A servomotor drives a strain wave reducer directly in a robot's shoulder. We need the piece that joins and centres the two. For repairs it leaves together with the motor, through a hollow pivot of 102 mm bore.

Datum: the reducer's input face.

- Reducer: register 82 mm across and 2 mm deep; four M4 threads on a 94 mm circle. An O-ring in its face, 84 to 86 mm across, needs a flat to press on.
- Motor: flange face 4 mm behind the datum, pilot 50 mm across and 2.5 mm high, four M4 clearance holes on a 70 mm circle. The reducer's threads are turned 27° anticlockwise from these, seen from the reducer.
- The motor's shaft and the reducer's input hub pass through the middle.
- Load: 2.2 N m of motor torque at peak, and a 1.5 kg motor whose weight acts about 40 mm out.
- Inside a sealed housing, beside grease.

Yearly need: 300, one for each arm.

The motor's face must lie 4 mm from the reducer, so this is a 4 mm disc with a raised register. I turn it from 6061-T6, drill and tap it, and anodise it. The register and the motor's bore can be turned in one chucking, which keeps motor and reducer in line.

The pivot limits the outside. M4 heads 7 mm across on the 94 mm circle reach 101 mm, so that is the diameter. It passes the 102 mm bore with 0.5 mm all round.

The register is 81.96 mm across and 1.8 mm high, so the flat seats before the register bottoms. That flat runs from there to the rim and covers the O-ring.

The 50 mm bore goes right through. The motor's M4 threads run through disc and register, 5.8 mm in all. Torque is no issue: 2.2 N m on four screws at 47 mm radius is 12 N each.

The model, in CadQuery:

```python
"""J2 adapter."""

import cadquery as cq

PLAY = 0.04  # comes off a spigot's diameter
CLEARANCE = {3: 3.4, 4: 4.5, 5: 5.5, 6: 6.6, 8: 9}
MOTOR_PILOT, MOTOR_CIRCLE, MOTOR_SCREWS, MOTOR_THREAD = 50, 70, 4, 4
REDUCER_PITCH_D = 80
PILOT = 2  # depth of a reducer's registers
CAP = 4  # the adapter on the fixed face
ADAPTER_D, ADAPTER_TURN = 101, -108
ADAPTER_CIRCLE, ADAPTER_COUNT, ADAPTER_SIZE = 94, 4, 4
EDGE = 0.3

register_d = REDUCER_PITCH_D + 2
top = PILOT - 0.2

spigot = (
    cq.Workplane("XY")
    .circle((register_d - PLAY) / 2)
    .extrude(top)
    .faces(">Z")
    .edges()
    .chamfer(EDGE)
)

bottom = cq.Workplane("XY", origin=(0, 0, -CAP))

adapter_holes = (
    bottom.polarArray(ADAPTER_CIRCLE / 2, ADAPTER_TURN, 360, ADAPTER_COUNT)
    .circle(CLEARANCE[ADAPTER_SIZE] / 2)
    .extrude(CAP)
)

motor_holes = (
    cq.Workplane("XY", origin=(0, 0, -CAP))
    .polarArray(MOTOR_CIRCLE / 2, 45, 360, MOTOR_SCREWS)
    .circle(MOTOR_THREAD / 2)
    .extrude(CAP + top)
)

result = (
    cq.Workplane("XY", origin=(0, 0, -CAP))
    .circle(ADAPTER_D / 2)
    .extrude(CAP)
    .edges("%CIRCLE")
    .chamfer(EDGE)
    .union(spigot)
    .cut(cq.Workplane("XY", origin=(0, 0, -CAP)).circle(MOTOR_PILOT / 2).extrude(CAP + top))
    .edges("%CIRCLE")
    .edges(cq.selectors.RadiusNthSelector(0))
    .chamfer(EDGE)
    .cut(adapter_holes)
    .cut(motor_holes)
)
```
